- This is the upright column between the floor plate and the top plate of a welding robot's pedestal.
- Heights from the floor: the floor plate's upper face is at 20 mm, the top plate's underside at 1,013 mm. Both plates are steel, and the column is to be joined to them for good.
- The top plate is a disc of 996 mm. Screw ends stick out below it, within a circle of 830 mm.
- Washers on the floor plate begin at a circle of 1,026 mm; keep clear of them.
- Load: up to 40 kN m of bending from any side, 12 kN m of twist, 5 kN sideways and 19 kN down.
- Stiffness: the column may tilt the top plate by 0.06 mrad at most, which is 0.2 mm at a tool 3.3 m out.
- Make 400 a year, for indoor use.

Stiffness rules here, not strength, so the column should be as wide as its neighbours allow. An outside of 976 mm leaves a 10 mm ledge under the top disc for a fillet weld, and 25 mm to the washers below.

With a 12 mm wall the second moment is 4.2 × 10⁹ mm⁴. Taking the full moment over the whole height, the tilt is 40 × 10⁶ × 993 / (210,000 × 4.2 × 10⁹) = 0.045 mrad. An 8 mm wall would give 0.066 and miss the limit. Stress is about 5 MPa, so plain S235 serves and a stronger steel would gain nothing.

The bore of 952 mm clears the screw ends by 61 mm all round.

The length is 1,013 − 20 = 993 mm, with square ends that stand flat on both plates. The blank is laser-cut from plate, rolled round and closed with one seam weld. There are no openings or ribs.

The part in CadQuery (millimetres):

```python
"""Pedestal shell. z = 0 is its lower end, on the floor plate, 20 above the floor."""

import cadquery as cq

PEDESTAL_H = 1050
PEDESTAL_D = 976
PEDESTAL_WALL = 12
PEDESTAL_TOP = 37
PEDESTAL_FOOT = 20

result = (
    cq.Workplane("XY")
    .circle(PEDESTAL_D / 2)
    .circle(PEDESTAL_D / 2 - PEDESTAL_WALL)
    .extrude(PEDESTAL_H - PEDESTAL_TOP - PEDESTAL_FOOT)
)
```
